Our patrol robot charges by driving up to a post with two sprung contacts. This part holds the robot's two contact strips and insulates them.

Heights are from the ground, distances from the front ends of the frame tubes, in mm. The strips are copper, 122 x 34 x 3, centred at heights 139 and 177, with their faces 24 ahead of the tubes. Each has two M4 studs, 20 long, 100 apart and 6 below its middle. Cable lugs go on from behind.

The tubes are 20 wide, 30 either side of the centreline, with their underside at 186. They have holes for 4.2 mm screws 12 and 36 behind their ends. A bumper passes above at 206; stay over 100 from the ground.

Each contact presses with 30 N. The strips carry 10 A at up to 60 V, in rain and road dirt. Forty robots a year, one each.

Insulation, two pockets and a hollow behind them in one piece point to sintered PA12; at 40 a year a mould would not pay. It is painted against dirt.

The box is 134 mm wide and runs from 117 to 200 mm above the ground, 6 mm under the bumper. Its front stands up ahead of the tubes and its body passes beneath them, so the upper strip can sit higher than the tubes' underside.

The front wall is 8 mm thick. Pockets 2 mm deep locate the strips with 0.3 mm all round and leave them 1 mm proud, so the post's contacts touch copper first. A rib of 3.4 mm parts the pockets. Behind them 6 mm remains for the stud nuts to clamp.

The back is open for nuts, lugs and cables. Four screws pass through the 5 mm roof into the tubes, and 12 mm holes in the bottom let screw and driver in.

The model, in build123d:

```python
"""Dock housing. The robot faces -y; z is the height from the ground. The frame tubes, here called rails, have their front ends at y = -436."""

from build123d import *

FLOOR_Z = 226
FLOOR_FRONT = -436
RAIL_X = 30
RAIL_H = 40
RAIL_Z = FLOOR_Z - RAIL_H
DOCK_HALF, DOCK_Y, DOCK_DEEP, DOCK_Z, DOCK_TOP = 67, -459, 72, 117, 200
STRIP, STRIP_Z, STUD_X, STUD_Y = (122, 34, 3), (139, 177), 50, -6
DOCK_SCREWS_Y = (-424, -400)
DOWN = (Align.CENTER, Align.CENTER, Align.MAX)
CLEAR = {3: 3.4, 4: 4.5, 5: 5.5, 6: 6.6}  # ISO 273 medium


def facing(at, way):
    """A place whose z axis points along way."""
    return Location(Plane(at, x_dir=(0, 1, 0) if abs(way[0]) > 0.9 else (1, 0, 0), z_dir=way))


def bore(d, depth):
    Cylinder(d / 2, depth, align=DOWN, mode=Mode.SUBTRACT)


def block(x, y, z, mode=Mode.ADD):
    with Locations((sum(x) / 2, sum(y) / 2, sum(z) / 2)):
        Box(abs(x[1] - x[0]), abs(y[1] - y[0]), abs(z[1] - z[0]), mode=mode)


with BuildPart() as housing:
    with BuildSketch(Plane.XZ.offset(-DOCK_Y)):
        with Locations((0, (DOCK_Z + DOCK_TOP) / 2)):
            RectangleRounded(2 * DOCK_HALF, DOCK_TOP - DOCK_Z, 5)
    extrude(amount=-DOCK_DEEP)
    block((-DOCK_HALF, DOCK_HALF), (FLOOR_FRONT - 1, 0), (RAIL_Z, DOCK_TOP), Mode.SUBTRACT)  # passes under the rails
    block((4 - DOCK_HALF, DOCK_HALF - 4), (DOCK_Y + 8, 0), (DOCK_Z + 4, RAIL_Z - 5), Mode.SUBTRACT)
    block((4 - DOCK_HALF, DOCK_HALF - 4), (DOCK_Y + 8, FLOOR_FRONT - 4), (RAIL_Z - 5, DOCK_TOP - 4), Mode.SUBTRACT)
    for z in STRIP_Z:
        block((-STRIP[0] / 2 - 0.3, STRIP[0] / 2 + 0.3), (DOCK_Y, DOCK_Y + 2), (z - STRIP[1] / 2 - 0.3, z + STRIP[1] / 2 + 0.3), Mode.SUBTRACT)
        with Locations(*[facing((x, DOCK_Y, z + STUD_Y), (0, -1, 0)) for x in (-STUD_X, STUD_X)]):
            bore(CLEAR[4], 8)
    for y in DOCK_SCREWS_Y:
        with Locations((-RAIL_X, y, RAIL_Z), (RAIL_X, y, RAIL_Z)):
            bore(CLEAR[4], 5)
        with Locations((-RAIL_X, y, DOCK_Z + 4), (RAIL_X, y, DOCK_Z + 4)):  # for the screw and its driver
            bore(12, 4)

result = housing.part
```
